- This part is the upper end of a robot's shin: it turns with the knee shaft and ends the knee's swing.
- Datum: the middle of the knee axis, with the leg upright.
- Shaft: 12 mm, with a 4 x 4 x 16 mm key centred on the datum; with the leg upright, the key points forward and 30° down. The inner rings of two 12 x 28 x 8 mm bearings face each other 24 mm apart. Fixed cheeks stand in the same planes.
- Shin: square aluminium tube, 30 mm outside and 26 mm inside, starting 40 mm below the axis. It has 4.5 mm holes in both side walls, 47 mm below.
- A rubber-sleeved pin on the thigh, 16 mm across, lies 16 mm behind and 33.4 mm above the axis. The part must meet it at 0° and at 120° of knee bend.
- Torque: 22 N m, also against the stops.
- Eight a year.

One stop pin has to serve both ends of the swing, and that shapes the part. A horn rises 38 mm above the axis, with its rear face 8 mm behind it, and touches the sleeve when the leg is straight. When the knee has folded 120°, the neck below the axis, 25.8 mm deep, meets the same sleeve.

At 22 N m the sleeve pushes the horn with 22 / 0.0334 = 660 N. Its root is about 10 mm thick and 23 mm wide, which gives some 35 MPa. The key is worse, with 204 MPa on its hub side, so the part is 7075, milled from both sides.

Between the cheeks the body is 23 mm wide and clears them by 0.5 mm each side. Only a 15.5 mm boss reaches the full 24 mm, so it touches the inner rings and nothing else.

Below, a 14 mm plug enters the tube with 0.2 mm of play for adhesive, and M4 screws hold it from both sides. A 3 mm shoulder rests on the side walls.

The model, in CadQuery:

```python
"""Knee head."""

import cadquery as cq

KNEE_RANGE = (0, 120)
LEAD = 0.4  # lead-in of seats, bores and shaft ends
LEG_BEARING_BORE = 12
KEY_RISE = {2: 1, 3: 1.4, 4: 1.8, 5: 2.3}
KEY = 4
CHEEK_X = 12
KEYED_BOSS = 15.5
HORN = (8, 2, 38)
GAP = 0.5
TUBE = 30
TUBE_WALL = 2
TUBE_TOP = -40
PLUG, PLUG_LENGTH, PLUG_SHOULDER = TUBE - 2 * TUBE_WALL - 0.2, 14, 3


def side_plane(x):
    return cq.Workplane("YZ", origin=(x, 0, 0))


def cross_hole(d, z):
    """A hole along x, right through the head."""
    return side_plane(-TUBE / 2).center(0, z).circle(d / 2).extrude(TUBE)


KNEE_KEY = 270 - sum(KNEE_RANGE) / 2
KNEE_SCREW_Z = TUBE_TOP - PLUG_LENGTH / 2

foot, (rear, front, top) = TUBE_TOP - PLUG_LENGTH, HORN

stem = (
    side_plane(-TUBE / 2)
    .moveTo(PLUG / 2, foot)
    .lineTo(PLUG / 2, 0)
    .threePointArc((0, PLUG / 2), (-PLUG / 2, 0))
    .lineTo(-PLUG / 2, foot)
    .close()
    .extrude(TUBE)
    .edges("|X")
    .edges("<Z")
    .fillet(1)
)
horn = (
    side_plane(-TUBE / 2)
    .polyline([(rear, 0), (rear, top), (front, top), (-2 * front, 0)])
    .close()
    .extrude(TUBE)
    .edges("|X")
    .edges(">Z")
    .fillet(1.5)
)
head = (
    stem.union(horn)
    .edges("|X")
    .edges(cq.selectors.BoxSelector((-TUBE, -TUBE, 1), (TUBE, TUBE, PLUG / 2)))
    .fillet(5.5)
)

# plug, shoulder and cheeks, seen from the front
half = [
    (PLUG / 2, foot),
    (PLUG / 2, TUBE_TOP),
    (TUBE / 2, TUBE_TOP),
    (TUBE / 2, TUBE_TOP + PLUG_SHOULDER),
    (CHEEK_X - GAP, TUBE_TOP + PLUG_SHOULDER),
    (CHEEK_X - GAP, top),
]
widths = (
    cq.Workplane("XZ", origin=(0, TUBE, 0))
    .polyline(half + [(-x, z) for x, z in reversed(half)])
    .close()
    .extrude(2 * TUBE)
)
head = head.intersect(widths)

boss = side_plane(-CHEEK_X).circle(KEYED_BOSS / 2).extrude(2 * CHEEK_X)
head = head.union(boss)  # bears on the inner rings

r = LEG_BEARING_BORE / 2
bore = (
    cq.Workplane("XY")
    .polyline([(-CHEEK_X, 0), (CHEEK_X, 0), (CHEEK_X, r + LEAD), (CHEEK_X - LEAD, r), (-CHEEK_X, r)])
    .close()
    .revolve(360, (0, 0, 0), (1, 0, 0))
)
keyway = (
    cq.Workplane("XY")
    .box(2 * CHEEK_X, r + KEY_RISE[KEY], KEY, centered=(True, False, True))
    .rotate((0, 0, 0), (1, 0, 0), KNEE_KEY)
)
head = head.cut(bore).cut(keyway)

head = head.cut(cross_hole(14, -PLUG + 2)).cut(cross_hole(4, KNEE_SCREW_Z))

# set screw
set_screw = (
    cq.Workplane("XZ")
    .circle(4 / 2)
    .extrude(-PLUG / 2)
    .rotate((0, 0, 0), (1, 0, 0), KNEE_KEY - 180)
)
head = head.cut(set_screw)

result = head
```
